The drive wheel of a carrier vehicle hangs in a welded cradle that slides on two vertical posts. This piece joins the cradle's side plate to its two guide sleeves. Datum: the side plate's inner face (outward positive) and the wheel's centre line.

- Side plate: 6 mm thick, standing below, with two upward tabs 24 mm long and 4 mm high, centred at ±50 mm along.
- Sleeves: 20 mm diameter, at 89 mm out and ±90 mm along. Each has a 23 mm head that rests on top. One sleeve is long and keeps the cradle upright, with a 3 mm web under its arm; the other is short and only stops the cradle from turning. All are welded.
- A spring round each sleeve head presses down with up to 96 N.
- Wheel: 125 mm diameter, centred 74 mm out, its top 19 mm below this piece. It drives with up to 184 N at the floor.
- Room: frame columns from 121 mm out; other equipment from 140 mm fore and aft.
- 240 a year, dry indoor use.

A flat plate does this job, laser cut from 6 mm S235, which welds readily and matches the side plate's thickness. It measures 116 x 220 mm and is open over the wheel, which leaves two arms 39 mm wide that reach out to the sleeves.

At an arm's root the spring acts on a lever of 63 mm: 96 N x 63 mm = 6 N m, or 26 MPa in a section of 39 x 6 mm. The notch has 25 mm corner radii there. The wheel's push at the floor, 147 mm below the plate's middle, also twists the long sleeve's arm: 184 N x 147 mm = 27 N m, or 64 MPa in shear even without the web's help. Together they come to 114 MPa, about half of the 235 MPa at which S235 yields.

Two slots, 6.5 x 24.5 mm, take the side plate's tabs, and two 20.5 mm holes take the sleeves. The 0.5 mm of play lets the parts drop together and locate each other for welding. The tabs end 2 mm below the top face, which leaves a recess for weld.

The part in CadQuery (millimetres):

```python
"""Cradle top. Its two arms reach past the wheel to the sleeves.

x runs outward from the vehicle's middle, so the side plate's inner face is at x = 96; z = 0 is the underside.
"""

import cadquery as cq

GUIDE_X, GUIDE_Y = 185, 90  # the posts, from the vehicle's middle and from the wheel's centre line
CRADLE_T = 6
CHEEK_X = 96
CRADLE_IN, CRADLE_OUT, CRADLE_L, WHEEL_NOTCH = 88, 204, 220, (122, 142)
TAB_Y = 50
TAB_L = 24
TAB_PLAY = 0.5
SLEEVE_D = 20
GUIDES = [(GUIDE_X, GUIDE_Y), (GUIDE_X, -GUIDE_Y)]  # the long sleeve, and the short one

notch = (
    cq.Workplane("XY", origin=(CRADLE_OUT, 0, 0))
    .box(2 * (CRADLE_OUT - WHEEL_NOTCH[0]), WHEEL_NOTCH[1], CRADLE_T, centered=(True, True, False))
    .edges("|Z")
    .fillet(25)
)

top = (
    cq.Workplane("XY", origin=((CRADLE_IN + CRADLE_OUT) / 2, 0, 0))
    .box(CRADLE_OUT - CRADLE_IN, CRADLE_L, CRADLE_T, centered=(True, True, False))
    .edges("|Z")
    .fillet(12)
    .cut(notch)
    .faces(">Z")
    .workplane(origin=(0, 0, 0))
    .pushPoints([(CHEEK_X + CRADLE_T / 2, y) for y in (-TAB_Y, TAB_Y)])  # slots for the side plate's tabs
    .rect(CRADLE_T + TAB_PLAY, TAB_L + TAB_PLAY)
    .cutThruAll()
    .pushPoints(GUIDES)
    .hole(SLEEVE_D + TAB_PLAY)
)

result = top
```
